This cover closes a robot vacuum's rear air chambers and carries its fan. x is right, y forward from the robot's centre; z is from the chassis wall tops.

- Chassis screws, 2.9: (-120,-106), (-63,-106), (63,-106), (104,-51).
- Fan: inlet 24 across at (10,-101); vanes turn from z 3.1 up. Screw seats at z 12.8: (-38,-95), (46,-77), (-12,-146).
- Exhaust duct: seats at z 12.8, (84,-92) and (101,-128). It blows down within x 99 to 125, y -98 to -71, into a chamber that needs a roof from x 96 out to the shell, y -114 to -43.
- Tank latch: two hooks at x ±7, y -162 to -156, rise to z 2 and hold against a rearward pull.
- A 12 mm post stands at (72,-76).
- A chassis notch, x ±47, y -63 to -61.4, must be closed down to z -4, flush in front, where the bin's gasket bears.
- The bin, x ±93, lifts out ahead of y -60; leads drop where x < -56, y > -102. Shell: radius 170.
- Suction 3.5 kPa within x ±52, y -114 to -63; fingers must not reach the fan. Flame-retardant.
- At the sides and rear of this suction chamber the walls stop at z -1. A foam gasket, 1.5 thick and squeezed to 1, is glued under the cover there.
- 200,000 yearly.

One plate can roof the chambers, floor the fan and catch the tank, so it is a single moulding. PC-ABS V0 meets the call for flame resistance.

The plate is 2.4 thick, which leaves 0.7 under the vanes. Suction over the chamber, about 104 x 51, pulls it down with some 19 N, onto the foam on three of the chamber's walls; the chassis walls and screw bosses beside the chamber bear what the foam does not. Its outline stays within radius 169.5, ends at y -61.4 behind the bin, and is cut away on the left for the leads.

The inlet has a sloped mouth, 25.6 narrowing to 24, to lead the air in. The vanes turn 3.1 above the underside, and a cross of 1.6 ribs would stop only what is thicker than 9: a small child's finger, some 8 thick, would go through and touch them. So four parallel 1.6 ribs, 2.8 and 8.4 to either side of the inlet's centre, leave gaps of 4 at most. A round tip 8 thick sinks 4 - √(4² - 2²) = 0.5 into such a gap, and stays 2.6 short of the vanes. Flesh gives, though, and whether a narrow fingertip can still touch the vanes has to be tested. The ribs cover some 130 of the inlet's 452 mm², where the cross would cover 74. Five bosses with pilots for 2.2 screws rise to z 12.8 for fan and duct. A lip 4 deep fills the chassis notch.

A slot 18 wide starts at y -162.8 and gives the latch's hooks 0.8 of room. Two ribs, 6 high, stiffen the left rear, where no wall of the fan housing does.

The model, in build123d:

```python
"""Rear deck. Here z runs from the floor under the robot, 48.5 below the chassis wall tops."""

import math
from functools import cache
from build123d import *

ADD, CUT, KEEP = Mode.ADD, Mode.SUBTRACT, Mode.INTERSECT
SIDES = (-1, 1)  # left, right
FAR = 200  # beyond the robot's rim
WALL = 2.4
THIN = 2.0
RIB = 1.6
DRAFT = 0.6
CLEAR = 3.2
SMALL_BOSS = 4.8
SMALL_PILOT = 1.75
LEAD_IN, SEAT = 0.3, 2.9  # chamfer at a bore's mouth; length that a bearing's or pin's seat goes without draft
TOWER = 12
SHELL_SCREWS = [(s * x, y) for s in SIDES for x, y in ((77, 126), (157.5, 18), (157.5, -22), (72, -76))]
BAY_TOP, BAY_R = 48.5, 169.5
TRAY_TOP = BAY_TOP + WALL
TRAY_SCREWS = [(-120, -106), (-63, -106), (63, -106), (104, -51)]
PLENUM_X, EXHAUST_Y = 52, -43
BIN_X = 93
BIN_Y = (-60, -12.6, 24)
OUTLET_X = 46
OUTLET_Z = (19, 44)
FAN_X = 10
FAN_Y = -101
EYE_D = 24
FAN_ROOF = 61.3
FAN_EARS, DUCT_EARS = [(-38, -95), (46, -77), (-12, -146)], [(84, -92), (101, -128)]
VENT = (99, 125, -98, -71)
LATCH_BACK = -162
HOOK_X, HOOK_RUN, HOOK_SLACK = 7, 6, 0.8  # the latch's two hooks, their lead-in's length, their room in the deck


def discs(d, *points):
    with BuildSketch() as sketch:
        with Locations(*(points or [(0, 0)])):
            Circle(d / 2)
    return sketch.sketch


def rect(x0, x1, y0, y1, r=0):
    with BuildSketch() as sketch:
        with Locations(((x0 + x1) / 2, (y0 + y1) / 2)):
            if r:
                RectangleRounded(abs(x1 - x0), abs(y1 - y0), r)
            else:
                Rectangle(abs(x1 - x0), abs(y1 - y0))
    return sketch.sketch


def rects(w, h, points, r=0):
    return Sketch([rect(x - w / 2, x + w / 2, y - h / 2, y + h / 2, r).face() for x, y in points])


def outline(points, r=0, grow=0):
    with BuildSketch() as sketch:
        Polygon(*points, align=None)
        if r:
            fillet(sketch.vertices(), r)
        if grow:
            offset(amount=grow, kind=Kind.ARC if r else Kind.INTERSECTION)
    return sketch.sketch


def drafted(sketch, z0, z1, draft=DRAFT, plane=Plane.XY):
    """Solids that have the sketch's size at z0 and narrow toward z1."""
    height, solids = abs(z1 - z0), []
    for face in sketch.faces():
        rim = face.edges()
        if not draft:
            solid = Solid.extrude(face, (0, 0, height))
        elif len(rim) == 1:
            solid = Solid.make_cone(rim[0].radius, rim[0].radius - height * math.tan(math.radians(draft)), height, Plane(rim[0].arc_center, x_dir=(-3, -4, 0)))
        else:
            solid = Solid.extrude_taper(face if face.normal_at().Z > 0 else -face, (0, 0, height), draft)
        solids.append((solid if z1 > z0 else solid.mirror(Plane.XY)).moved(plane.offset(z0).location))
    return solids


def pad(sketch, z0, z1, mode=ADD, draft=DRAFT, plane=Plane.XY):
    """A drafted boss, rib or pocket."""
    add(drafted(sketch, z0, z1, draft, plane), mode=mode)


def plate(sketch, z0, z1, mode=ADD, plane=Plane.XY):
    """A straight extrusion: plates, holes and seats."""
    extrude(plane.offset(min(z0, z1)) * sketch, amount=abs(z1 - z0), dir=plane.z_dir, mode=mode)


def cored(d, mouth, floor, points=((0, 0),), grips=False):
    """Drafted holes with a lead-in. A screw's pilot has its size near the mouth; a seat that grips ends straight, at its size."""
    r, way, slope = d / 2, math.copysign(1, floor - mouth), math.tan(math.radians(2 * DRAFT if grips else DRAFT))
    wide = r + slope * (abs(floor - mouth) - LEAD_IN - SEAT if grips else SEAT)
    end = [(r, floor - way * SEAT), (r, floor)] if grips else [(wide - slope * (abs(floor - mouth) - LEAD_IN), floor)]
    hole = Solid.revolve(Plane.XZ * outline([(0, mouth), (wide + LEAD_IN, mouth), (wide, mouth + way * LEAD_IN), *end, (0, floor)]).face(), 360, Axis.Z)
    return [hole.translate((x, y, 0)) for x, y in points]


def bore(*sizes, **words):
    add(cored(*sizes, **words), mode=CUT)


def turned(points, mode=ADD, at=(0, 0)):
    """A profile of (radius, z), revolved about the upright axis through at."""
    revolve(Plane((*at, 0), x_dir=(1, 0, 0), z_dir=(0, -1, 0)) * outline(points), Axis((*at, 0), (0, 0, 1)), mode=mode)


@cache
def make_rear_deck():
    """Roof of the plenum, the exhaust chamber and the tank bay, and floor of the fan."""
    edge, side = BIN_Y[0] - 1.4, BIN_X + 1.4
    with BuildPart() as deck:
        plate(outline([(-FAR, -FAR), (FAR, -FAR), (FAR, EXHAUST_Y + THIN), (side, EXHAUST_Y + THIN), (side, edge), (-PLENUM_X - 4, edge), (-PLENUM_X - 4, -102), (-FAR, -102)]), BAY_TOP, TRAY_TOP)
        plate(discs(2 * BAY_R), BAY_TOP, TRAY_TOP, KEEP)
        pad(rect(-OUTLET_X - 0.7, OUTLET_X + 0.7, edge - 1.7, edge), BAY_TOP, OUTLET_Z[1] + 0.5)
        pad(rects(THIN, 34, [(-52, -138), (-92, -122)]), TRAY_TOP, TRAY_TOP + 6)
        pad(discs(SMALL_BOSS + 0.3, *FAN_EARS, *DUCT_EARS), TRAY_TOP, FAN_ROOF)
        bore(SMALL_PILOT, FAN_ROOF, TRAY_TOP, FAN_EARS + DUCT_EARS)
        turned([(0, BAY_TOP), (EYE_D / 2 + 0.8, BAY_TOP), (EYE_D / 2, BAY_TOP + 1.2), (EYE_D / 2, TRAY_TOP), (0, TRAY_TOP)], CUT, (FAN_X, FAN_Y))
        plate(rects(RIB, EYE_D + 2, [(FAN_X + s * x, FAN_Y) for s in SIDES for x in (2.8, 8.4)]), BAY_TOP, TRAY_TOP)  # finger guard, with gaps of 4 at most
        plate(rect(*VENT, 3), BAY_TOP, TRAY_TOP, CUT)
        plate(discs(TOWER + 0.2, SHELL_SCREWS[-1]), BAY_TOP, TRAY_TOP, CUT)
        plate(discs(CLEAR, *TRAY_SCREWS), BAY_TOP, TRAY_TOP, CUT)
        plate(rect(-HOOK_X - 2, HOOK_X + 2, LATCH_BACK - HOOK_SLACK, LATCH_BACK + HOOK_RUN + 1), BAY_TOP, TRAY_TOP, CUT)
    return deck.part


result = make_rear_deck()
```
